The owner of a robotic mower mostly sees this part: the upper skin of its floating shell, round the control console. Measure x forward from the drive axle, y from the middle, z from the lawn. Its outer edge meets a dark skirt along a line from x -112 to 296 and up to 166 mm out; its inner edge frames a window from x -98 to 238, up to 88 mm out. The skirt takes eight 2.9 mm screws about 11 mm inside the outer edge, near x -96, 152, 226 and 269. Sockets for the supporting balls screw on at x 168, y ±74, z 151 and x -72, y ±100, z 157, each with screws 29 mm apart and a stop 7.5 mm higher. A trim has screws at x 72, y ±84 and x 207, y ±52. Bumps reach 135 N. Sun, rain; 20,000 a year.

It has to look good for years in the sun, so ASA, moulded in off-white against a polished cavity. Painted ABS would need another step and would scratch.

The skin is 3.2 mm thick. Ribs would show as sink marks on a glossy face, so the stiffness comes from shape: between window and outer edge the surface crowns up to 16 mm above a straight line. That also sheds rain.

No screw may show, so everything hangs on bosses underneath: twenty for screws, and four that stop the supporting balls. They all point straight down, whatever the slope of the skin above, so the mould opens in one direction. At the tip they are 5.8 mm across, twice the screw, with a 2.3 mm pilot hole. Sink marks depend on the root, where draft has thickened the wall and a glossy face allows about 60% of the skin. A quarter of a degree on boss and pin keeps the longest, above the rear sockets, to about 1.9 mm there, which is that 60%; bosses of 6.2 mm with 0.6 degrees would come to 2.4 mm, three quarters. So little draft needs a core polished lengthwise, and sleeves that push the bosses off. The pilot holes reach the skin's inner face, and their pins end parallel to it, which leaves the skin's own 3.2 mm over them. Holes that stopped 1 mm short would leave 4.2 mm, and flat pins would cut into the skin where it slopes.

The model, in CadQuery:

```python
"""Top cover."""

import math
import cadquery as cq

SKIN = 3.2
TUB = 3.5
PILOT = {2.2: 1.7, 2.9: 2.3, 3.5: 2.8}  # holes for thread-forming screws, ISO 7049
SEAM = [(-112, 0, 129), (-112, 66, 130), (-108, 116, 138), (-93, 149, 157), (-62, 159, 180), (-24, 159, 193), (16, 159, 194), (56, 161, 182),
        (94, 164, 159), (134, 166, 144), (184, 161, 138), (232, 146, 134), (268, 113, 130), (289, 62, 127), (296, 0, 125)]
WINDOW = [(-98, 0, 166), (-98, 42, 166), (-95, 72, 169), (-84, 86, 176), (-60, 88, 185), (-25, 83, 193), (18, 77, 198), (60, 73, 198),
          (100, 68, 193), (137, 61, 185), (172, 53, 176), (203, 42, 167), (224, 29, 161), (235, 14, 158), (238, 0, 157)]
CROWN_AT = (0.16, 0.34, 0.56, 0.8)  # shares of the way from window to seam
CROWN = [(4.5, 5, 3.5, 1.5), (4.5, 5, 3.5, 1.5), (4.5, 5.5, 5, 3), (3.5, 4, 5, 4.5), (2.5, 2, 4, 4.5), (2.5, 0.5, 3, 4), (2, 0.5, 4.5, 6), (3.5, 3.5, 9.5, 10.5),
         (5.5, 7, 14.5, 14.5), (5.5, 8, 16, 13.5), (5, 6.5, 12.5, 10), (4, 4.5, 8, 6), (3, 2.5, 4, 3.5), (2, 2, 2.5, 2), (2, 2, 2.5, 2)]  # rise over that straight line
COVER_SCREWS = [(2.15, 1.5), (9.4, 1.5), (11, 5), (12.45, 5)]  # place on the seam, and how deep the cover's boss stands in the skirt's pad
COVER_BOSS_D = 5.8
BOSS_DRAFT = 0.25  # degrees, on bosses and their core pins: more would thicken the roots, and the glossy face would sink
TRIM_SCREWS = [(72, 84, 181), (207, 52, 154)]  # x, y and the top of the lug
FRONT_POST, REAR_POST = (168, 74), (-72, 100)
POST_PITCH = 29
POST_L = 30
POST_BALL_D = 10
POST_LIFT = 6
RIM_Z = 118
SEAL_T = 2
LID_Z = RIM_Z + SEAL_T
UP = cq.Vector(0, 0, 1)
SIDES = (1, -1)


def tan(degrees):
    return math.tan(math.radians(degrees))


def post(x, y, d, root, tip, draft=BOSS_DRAFT):
    """A boss that hangs from root: d across at its tip."""
    length = root - tip
    seat = cq.Plane((x, y, root), (0.6, 0.8, 0), (0, 0, -1))
    return cq.Solid.makeCone(d / 2 + length * tan(draft), d / 2, length).moved(seat.location)


def pilot(x, y, screw, mouth, floor):
    """The hole for a thread-forming screw. Past the screw's length it narrows, as a core pin must."""
    d, depth = PILOT[screw], floor - mouth
    grip = min(depth, 3.5 * screw)
    deep = [(d / 2 - (depth - grip) * tan(BOSS_DRAFT), floor)] if depth > grip else []
    profile = [(0, mouth - 0.01), (d / 2 + 0.4, mouth - 0.01), (d / 2, mouth + 0.4), (d / 2, mouth + grip), *deep, (0, floor)]
    return cq.Workplane("XZ").polyline(profile).close().revolve(360, (0, 0), (0, 1)).translate((x, y, 0)).val()


def below(solid, point, normal):
    """The part of solid under the plane through point."""
    return min(solid.split(cq.Face.makePlane(60, 60, point, normal)).Solids(), key=lambda s: s.Center().z)


def twin(*shapes):
    """Features of the left side, with their mirror images."""
    return [*shapes, *(s.mirror("XZ") for s in shapes)]


class Ring:
    """The left half of a closed, symmetric spline through points."""

    def __init__(self, points):
        self.points = [cq.Vector(p) for p in points]
        last = len(self.points) - 1
        rates = [b - a for a, b in zip(self.points, self.points[1:])]
        self.ways = ways = [cq.Vector(0, 0, 0) for _ in self.points]
        for _ in range(25):
            ways[0] = cq.Vector(0, (rates[0].y * 3 - ways[1].y) / 2, 0)
            ways[last] = cq.Vector(0, (rates[-1].y * 3 - ways[last - 1].y) / 2, 0)
            for i in range(1, last):
                ways[i] = ((rates[i - 1] + rates[i]) * 3 - ways[i - 1] - ways[i + 1]) * 0.25

    def way(self, i):
        return (self.ways[max(i, 1)].normalized() + self.ways[min(i, len(self.ways) - 2)].normalized()).normalized() if 0 < i < len(self.ways) - 1 else self.ways[i].normalized()

    def point(self, u):
        i = int(u)
        t = u - i
        return (self.points[i] * ((1 + 2 * t) * (1 - t) ** 2) + self.points[i + 1] * (t * t * (3 - 2 * t))
                + (self.ways[i] * (1 - t) - self.ways[i + 1] * t) * (t * (1 - t)))

    def edge(self):
        parameters = [float(i) for i in range(len(self.points))]
        return cq.Edge.makeSpline(self.points, [self.ways[0], self.ways[-1]], parameters=parameters, scale=False)

    def moved(self, shifts):
        """The same kind of line, with each point shifted."""
        points = [p + s for p, s in zip(self.points, shifts)]
        for i in (0, -1):
            points[i] = cq.Vector(points[i].x, 0, points[i].z)
        return Ring(points)


def band(rings):
    """Faces lofted through rings, on both sides of the mower."""
    edges = [ring.edge() for ring in rings]
    if len(edges) == 2:
        return twin(cq.Face.makeRuledSurface(*edges))
    return twin(cq.Solid.makeLoft([cq.Wire.assembleEdges([e]) for e in edges]).Faces()[0])


def closed(faces):
    """The solid within faces. If it comes out inside out, they are sewn in another order."""
    for i in range(len(faces)):
        skin = faces[i:] + faces[:i]
        for order in (skin, skin[::-1]):
            solid = cq.Solid.makeSolid(cq.Shell.makeShell(order)).fix()
            if solid.Volume() > 0:
                return solid
    raise ValueError("these faces don't close to a solid")


def normals(ring, inner, outer):
    """The outward normals along ring, of a surface that runs from the ring inner to the ring outer."""
    return [ring.way(i).cross((p - a).normalized() + (b - p).normalized()).normalized() if a != p and b != p else ring.way(i).cross(b - a).normalized()
            for i, (p, a, b) in enumerate(zip(ring.points, inner.points, outer.points))]


def cover_rings(depth=0.0):
    """The cover's lines from window to seam, depth under its outer face."""
    window, seam = Ring(WINDOW), Ring(SEAM)
    middle = window.moved([(s - w) * 0.5 for w, s in zip(window.points, seam.points)])
    rise = normals(middle, window, seam)
    rings = [window, *(window.moved([(s - w) * share + n * h[k] for w, s, n, h in zip(window.points, seam.points, rise, CROWN)]) for k, share in enumerate(CROWN_AT)), seam]
    outward = [normals(ring, rings[max(k - 1, 0)], rings[min(k + 1, 5)]) for k, ring in enumerate(rings)]
    outward[0] = [(n + UP * 0.6).normalized() for n in outward[0]]
    rings = [ring.moved([n * -depth for n in ns]) for ring, ns in zip(rings, outward)]
    rings[0] = window.moved([(window.way(i).cross(UP) * -0.3 - UP * 1.15 if n.dot(window.way(i).cross(UP)) > -0.8 else n * -1) * depth for i, n in enumerate(outward[0])])
    return rings


def cover_faces():
    """The cover's faces on the cavity's side and on the core's."""
    outer, inner = cover_rings(), cover_rings(SKIN)
    return band(outer) + band([outer[0], inner[0]]) + band(inner) + band([inner[-1], outer[-1]])


def cover_screws():
    """Where the skirt is screwed to the cover on the left: x, y and the height of the joint face."""
    seam, places = Ring(SEAM), []
    for u, sunk in COVER_SCREWS:
        p, way = seam.point(u), (seam.point(u + 0.01) - seam.point(u)).normalized()
        inward = p + way.cross(UP).normalized() * 11
        rim = round(p.z - 2.5 + 7 * abs(way.z), 1)
        places.append((round(inward.x, 1), round(inward.y, 1), rim - sunk))
    return places


def ball_centres():
    return [(*FRONT_POST, LID_Z + TUB + POST_L), (*REAR_POST, LID_Z + TUB + POST_LIFT + POST_L)]


def cover_features():
    """The bosses under the cover, and their holes."""
    screws = [*cover_screws(), *TRIM_SCREWS, *((x + s * POST_PITCH / 2, y, z - 2.5) for x, y, z in ball_centres() for s in SIDES)]
    stops = [(x, y, z + POST_BALL_D / 2) for x, y, z in ball_centres()]
    middle, bosses, holes = band(cover_rings(SKIN / 2))[0], [], []
    for x, y, z in screws + stops:
        upright = cq.Edge.makeLine(cq.Vector(x, y, 0), cq.Vector(x, y, 300))
        point = min(upright.split(middle).Edges(), key=lambda e: e.Center().z).endPoint()
        normal = middle.normalAt(point)
        bosses.append(below(post(x, y, COVER_BOSS_D, point.z + 15, z), point, normal))
        inner = point - UP * (SKIN / 2 / abs(normal.z))  # the skin's inner face, where the core pin ends aslant
        holes.append(below(pilot(x, y, 2.9, z, point.z), inner, normal))
    return twin(*bosses), twin(*holes)


bosses, holes = cover_features()
cover = (
    cq.Workplane(obj=closed(cover_faces()))
    .union(cq.Workplane().newObject(bosses))
    .cut(cq.Workplane().newObject(holes))
)

result = cover
```
